An owner undoes this nut by hand to clear a pool cleaner, and the hose swivel inside must come away with it. Heights are from the top of the body's neck.

- Neck: right-hand knuckle thread, 54 mm over crests, 52.2 at the root, pitch 4, two turns, from -10 to 0. The shroud's edge, 61.6 mm across, is at -10.4.
- On the neck, to be clamped: a flange 51.4 × 2 mm, then a race washer 51.1 × 3.2 mm whose lowest 1.35 mm is only 50 mm across.
- Above: bearing parts 47.8 mm across, ending in a thrust washer (bore 38.8) with its top at 16.6. It needs 0.6 mm of end play.
- A turning tube, 35 mm, with a 38.4 mm journal from 42 to 45.5 that you guide.

Upward load: a 100 N haul through the thrust washer and 55 N through the flange. Sand, chlorine, sun, wet hands. 60,000 a year; we have no unscrewing moulds.

With no unscrewing mould, the thread has to jump off the core, so PP and a shallow form decide the design. A 0.9 mm ridge stretches the nut by 0.9 / 26.3 = 3.4 %. It overlaps the neck's thread by 0.7 mm, and over the 1.8 turns that bear between the run-outs 155 N gives 155 / 210 mm² = 0.7 MPa.

Inside, a shoulder presses race washer and flange onto the neck. Two opposite catches, 0.4 mm deep and 25° long, keep the washer in when the nut is off. Being short, they let the nut spring oval as the washer snaps in.

Ten ribs start 0.6 mm above the thrust washer and take the haul. The lip's bore narrows to 38.8 mm at the top, and is 0.2 to 0.3 mm clear of the journal all round.

Outside, the nut tapers from 62 to 43 mm, with twenty shallow flutes for wet fingers.

CAD program (CadQuery, mm):

```python
"""Nut. z runs up its axis; the top of the neck, from which the brief counts heights, is at z = 181."""

import math
import cadquery as cq

NUT_S = 171
NECK_S = (166.5, 181)
NECK_TOP_S = NECK_S[1]
THREAD_ROOT_R, THREAD_DEEP, THREAD_PITCH, THREAD_CREST, THREAD_FLANK, THREAD_PLAY = 26.1, 0.9, 4, 0.9, 35, 0.2
THREAD_R = THREAD_ROOT_R + THREAD_DEEP
NUT_BORE_R = THREAD_R + THREAD_PLAY
NUT_TOP_S, NUT_R = 228, (31, 27.1, 21.7)
FLUTES, FLUTE_ANGLE = 20, (10.5, 14)                        # across the floor, across the top
FLUTE = ((0.7, 174), (0.8, 184), (1.1, 199), (1, 212), (0.6, 220), (-0.1, 226))     # depth, z
NUT_LIP_S, NUT_RIB, NUT_ROOM_R, NUT_CATCH = 222, 1.5, 24.3, 0.4
NUT_CATCHES, NUT_CATCH_ANGLE = 2, 25                        # short and opposite, so that the nut springs oval over the race washer
SWIVEL_PLAY = 0.2
END_PLAY = 0.6
BALL_D = 3.969
TRACK_DEEP = 0.45
HEAD_R, HEAD_THICK = 25.7, 2                                # the flange that the nut clamps on the neck
RACE_R = 25.55
RACE_THICK = 3.2
TUBE_RACE_THICK = 2.5
TUBE_FLANGE_THICK = 2.8
WASHER_THICK = 3
RACE_S = NECK_TOP_S + HEAD_THICK
RACE_SEAT_S = RACE_S + RACE_THICK
BALL_S = RACE_SEAT_S - TRACK_DEEP + BALL_D / 2
TUBE_RACE_S = BALL_S + BALL_D / 2 - TRACK_DEEP
TUBE_FLANGE_S = TUBE_RACE_S + TUBE_RACE_THICK
THRUST_WASHER_S = TUBE_FLANGE_S + TUBE_FLANGE_THICK
THRUST_SEAT_S = THRUST_WASHER_S + WASHER_THICK + END_PLAY
JOURNAL_R = 19.2


def lean(depth, angle):
    """What a drafted wall leans over that depth."""
    return depth * math.tan(math.radians(angle))


def profile(corners):
    """A half section (radius, height) to revolve about z."""
    return cq.Workplane("XZ").polyline(corners).close()


def turned(corners, angle=360):
    """A half section revolved about z, from +x on."""
    return profile(corners).revolve(angle, (0, 0, 0), (0, 1, 0))


def level(corners, z):
    """An outline seen from above, at height z."""
    return cq.Wire.makePolygon([cq.Vector(x, y, z) for x, y in corners], close=True)


def around(shape, count, start=0):
    """Copies of a shape, spaced evenly about z."""
    return cq.Workplane("XY").polarArray(0, start, 360, count).eachpoint(lambda loc: shape.moved(loc))


def thread(root, crest, start):
    """The ridge of the knuckle thread, right-handed, which stands on the radius root and crosses +x at the height start."""
    foot = root - math.copysign(0.3, crest - root)
    half = THREAD_CREST / 2 + lean(abs(crest - foot), THREAD_FLANK)
    section = profile([(foot, -half), (crest, -THREAD_CREST / 2), (crest, THREAD_CREST / 2), (foot, half)])
    helix = cq.Wire.makeHelix(THREAD_PITCH, 4 * THREAD_PITCH, root)
    return section.sweep(cq.Workplane(obj=helix), isFrenet=True).translate((0, 0, start))


def nut_bow():
    """The nut's bowed flank."""
    return (
        cq.Workplane("XZ")
        .moveTo(NUT_R[0], NUT_S)
        .threePointArc((NUT_R[1], (NUT_S + NUT_TOP_S) / 2), (NUT_R[2], NUT_TOP_S))
    )


bow, lip, crest = nut_bow().val(), JOURNAL_R + SWIVEL_PLAY, NUT_BORE_R - THREAD_DEEP

sections = []
for deep, s in FLUTE:
    radius = bow.positionAt((s - NUT_S) / (NUT_TOP_S - NUT_S)).x
    floor, top = (lean(radius, angle / 2) for angle in FLUTE_ANGLE)
    sections.append(level([(radius - deep, -floor), (radius - deep + 1.3, -top), (radius - deep + 1.3, top), (radius - deep, floor)], s))
flute = cq.Solid.makeLoft(sections)

# As drawn it is hand-tight: its upper flank bears on the lower flank of the neck's thread
nut_thread = thread(
    NUT_BORE_R, crest, NECK_S[0] - THREAD_CREST - lean(THREAD_DEEP - THREAD_PLAY, THREAD_FLANK) - 0.02
).intersect(
    turned([(NUT_BORE_R + 0.5, NUT_S + 0.1), (NUT_BORE_R + 0.5, NECK_TOP_S - 0.5), (crest - 0.2, NECK_TOP_S - 2.2), (crest - 0.2, NUT_S + 1.8)])
)

seat, nose = RACE_R + 0.15, RACE_R - NUT_CATCH
entry, home = (HEAD_R + 0.2, RACE_S - 0.2), (seat + 0.03, RACE_S + 1.85)
catch = turned([entry, (nose, RACE_S + 1), (nose, RACE_S + 1.3), home, (seat + 1, home[1]), (seat + 1, entry[1])], NUT_CATCH_ANGLE)

nut = (
    nut_bow()
    .lineTo(0, NUT_TOP_S)
    .lineTo(0, NUT_S)
    .close()
    .revolve(360, (0, 0, 0), (0, 1, 0))
    .edges(">Z").fillet(0.8)
    .edges("<Z").chamfer(0.4)
)
nut = nut.cut(around(flute, FLUTES, 180 / FLUTES))

# The race washer snaps in behind two catches, up to a shoulder; thread and catches strip off the core
nut = nut.cut(turned([
    (0, NUT_S), (NUT_BORE_R + 0.5, NUT_S), (NUT_BORE_R + 0.08, NUT_S + 0.4), (NUT_BORE_R - 0.08, NECK_TOP_S - 0.6), (HEAD_R + 0.3, NECK_TOP_S + 0.9),
    entry, home, (seat, RACE_SEAT_S), (NUT_ROOM_R + 0.1, RACE_SEAT_S), (NUT_ROOM_R - 0.1, THRUST_SEAT_S),
    (lip + 0.9, NUT_LIP_S - 1), (lip + 0.13, NUT_LIP_S), (lip, NUT_TOP_S), (0, NUT_TOP_S),
]))
nut = nut.union(around(catch.val(), NUT_CATCHES, 90 - NUT_CATCH_ANGLE / 2))
nut = nut.union(nut_thread)


# Ribs behind the lands take a pull on the hose, through the thrust washer
def rib_section(s, inner, outer, half):
    return level([(inner, -half), (outer, -half), (outer, half), (inner, half)], s)


rib = cq.Solid.makeLoft(
    [
        rib_section(THRUST_SEAT_S, lip + 0.7, NUT_ROOM_R + 0.5, NUT_RIB / 2 - 0.2),
        rib_section(NUT_LIP_S - 0.2, lip + 0.4, lip + 1.5, NUT_RIB / 2 + 0.05),
    ],
    True,
)
nut = nut.union(around(rib, FLUTES // 2))

result = nut
```
